- Carries a drone's motor on the end of its arm.
- Datum: where the motor's upright axis crosses the arm's axis; x along the arm.
- Arm: 38 mm aluminium tube, ending 10 mm past the motor axis, with a 2.5 mm rivet hole underneath.
- Motor: flat base, 58 mm across, seated at z = 51; four M3 x 8 screws from below at (±6.3, ±23.7), which should reach 5.5 mm into it.
- A plastic pod surrounds the part. It goes in through an 80 mm hole below, and its top passes a roof window 26 mm along the arm and 55.3 mm across, which it locates sideways.
- Loads: 47 N thrust and 1.5 N m at 3000 rpm. Motor and propeller must not rock at or below 50 Hz.
- Damp air; 1,200 a year.

Rocking decides this part more than strength does, so ring, webs and motor seat should be one piece of metal. I mill it from 6061. The outline is the same all along, but 24 m of profile a year is too little for an extrusion die.

A ring with a 1.5 mm wall goes round the tube, bored 38.3 mm for adhesive, with a rivet underneath as well. Two 1.5 mm webs, 32.5 mm apart, rise from it to a deck 2.5 mm thick. They stand just inside the motor screws, so a key reaches the heads from below, and 3.2 mm fillets stiffen the corners.

The deck is 55 mm wide, which locates the pod with 0.15 mm each side. Along the arm the part is only 20 mm long, so the pod can move there. I estimate the motor's rocking at 83 Hz or more; that needs a test.

The part in CadQuery (millimetres):

```python
"""Motor mount. Bonded and riveted to the arm tube, so that the motor's loads bypass the plastic pod."""

import math
import cadquery as cq

GLUE_GAP = 0.3
LEAD_IN = 0.5
CLEAR = {2: 2.4, 2.5: 2.9, 3: 3.4, 4: 4.5}  # clearance holes
TUBE_D = 38
BRACKET_BORE = TUBE_D + GLUE_GAP
RIVET_HOLE = 2.5
MOUNT_TOP, MOUNT_L, MOUNT_W, MOUNT_DECK, MOUNT_WALL, MOUNT_WEB_Y, MOUNT_CORNER = 51, 20, 55, 2.5, 1.5, 17, 3.2
MOUNT_D = BRACKET_BORE + 2 * MOUNT_WALL
MOTOR_SCREW_R = 24.5
MOTOR_SCREWS = [75, 105, 255, 285]


def around(radius, angles):
    return [(radius * math.cos(math.radians(a)), radius * math.sin(math.radians(a))) for a in angles]


def mount_body():
    """A ring round the arm tube, two webs, and the deck on which the motor stands."""
    under = MOUNT_TOP - MOUNT_DECK
    ring = cq.Workplane("YZ").circle(MOUNT_D / 2).extrude(MOUNT_L / 2, both=True)
    deck = (
        cq.Workplane("YZ")
        .center(0, under + MOUNT_DECK / 2)
        .rect(MOUNT_W, MOUNT_DECK)
        .extrude(MOUNT_L / 2, both=True)
    )
    webs = (
        cq.Workplane("YZ")
        .center(0, under / 2)
        .rarray(2 * MOUNT_WEB_Y, 1, 2, 1)
        .rect(MOUNT_WALL, under)
        .extrude(MOUNT_L / 2, both=True)
    )
    bore = cq.Workplane("YZ").circle(BRACKET_BORE / 2).extrude(MOUNT_L, both=True)
    return (
        ring.union(webs)
        .union(deck)
        .edges("|X")
        .filter(lambda e: abs(abs(e.Center().y) - MOUNT_WEB_Y) < MOUNT_WALL)
        .fillet(MOUNT_CORNER)
        .cut(bore)
    )


mount = (
    mount_body()
    .faces("<X")
    .edges("%CIRCLE")
    .filter(lambda e: e.IsClosed())
    .chamfer(LEAD_IN)
)
rivet_hole = cq.Workplane("XY").circle(RIVET_HOLE / 2).extrude(-MOUNT_D)
screw_holes = (
    cq.Workplane("XY", origin=(0, 0, MOUNT_TOP))
    .pushPoints(around(MOTOR_SCREW_R, MOTOR_SCREWS))
    .circle(CLEAR[3] / 2)
    .extrude(-(MOUNT_DECK + 1))
)

result = mount.cut(rivet_hole).cut(screw_holes)
```
